- This pull tube links a drive nut to the moving electrode of a variable vacuum capacitor, and keeps the electrode on axis.
- Datum: its inner end, at the bottom of a blind copper socket 15.5 mm across and 17 mm deep, where it is brazed.
- It slides 22 mm outward in a bronze guide with a 15.5 mm bore. At the start of travel the guide covers 43.5 to 121.5 mm from the datum; play may be 0.025 mm at most.
- The nut has an M12 x 1 shank 11 mm long, and its flange must sit at 121.5 mm. It is tightened from outside, and nothing else may take that torque.
- An M6 screw passes through the nut and reaches up to 35 mm into the tube.
- Pull 232 N. Air side, greased; trapped air must get out.
- Yearly need: 1,000.

A long running fit against bronze calls for a smooth, straight, rust-free surface, so I choose 304 stainless, turned and then ground to 15.48 mm. That leaves 0.02 mm of play. The foot is nickel plated so that the braze wets it.

Length is 121.5 mm, from the socket's floor to the nut's flange. The 10 mm bore clears the M6 screw. The M12 x 1 thread is 13 mm deep for the 11 mm shank, and there the wall is thinnest: 75 mm² of steel carries 232 N at 3 MPa.

Two 3 mm cross holes do separate jobs. One, 19.5 mm from the inner end, vents the blind socket; it clears the socket by 1 mm and stays 0.5 mm short of the guide at full travel. The other is 18 mm from the outer end. With the tube drawn out it clears the guide, and a bar through it takes the torque while the nut is tightened.

The part in CadQuery (millimetres):

```python
"""Sleeve."""

import cadquery as cq

CLOSE_FIT = 0.02
CROWN_AT = 145
PLATE_AT = 52.5
HUB_L = 7
BELLOWS_L = 82.5
SEAT_L = 3
BELLOWS_AT = PLATE_AT + HUB_L
REGISTER_H = 3
NECK_L = 10
RING_AT = BELLOWS_AT + BELLOWS_L
RING_L = CROWN_AT + REGISTER_H + NECK_L - RING_AT
BREATHER_D = 3
GUIDE_BORE = 15.5
GUIDE_HEAD_L = 9
SLEEVE_D, SLEEVE_BORE, SOCKET_L = GUIDE_BORE - CLOSE_FIT, 10, 17
SLEEVE_AT = BELLOWS_AT + SEAT_L - SOCKET_L
NUT_AT = RING_AT + RING_L + GUIDE_HEAD_L
SLEEVE_L = NUT_AT - SLEEVE_AT
SLEEVE_HOLES = (SOCKET_L + 2.5, SLEEVE_L - 18)  # a vent, and a hole for the bar that holds the sleeve while the nut is tightened
NUT_THREAD = 12
NUT_PITCH = 1
SLEEVE_THREAD_L = 13
SLEEVE_CORE_L = 16
EDGE = 0.4  # chamfer on turned edges

sleeve = (
    cq.Workplane("XY")
    .circle(SLEEVE_D / 2)
    .extrude(SLEEVE_L)
    .faces("<Z or >Z")
    .chamfer(EDGE)
    .faces(">Z")
    .workplane()
    .hole(SLEEVE_BORE)
    .faces(">Z")
    .workplane()
    .hole(NUT_THREAD, SLEEVE_THREAD_L)
    .faces(">Z")
    .workplane()
    .hole(NUT_THREAD - NUT_PITCH, SLEEVE_CORE_L)
)
cross_holes = (
    cq.Workplane("XZ")
    .pushPoints([(0, z) for z in SLEEVE_HOLES])
    .circle(BREATHER_D / 2)
    .extrude(SLEEVE_D, both=True)
)

result = sleeve.cut(cross_holes)
```
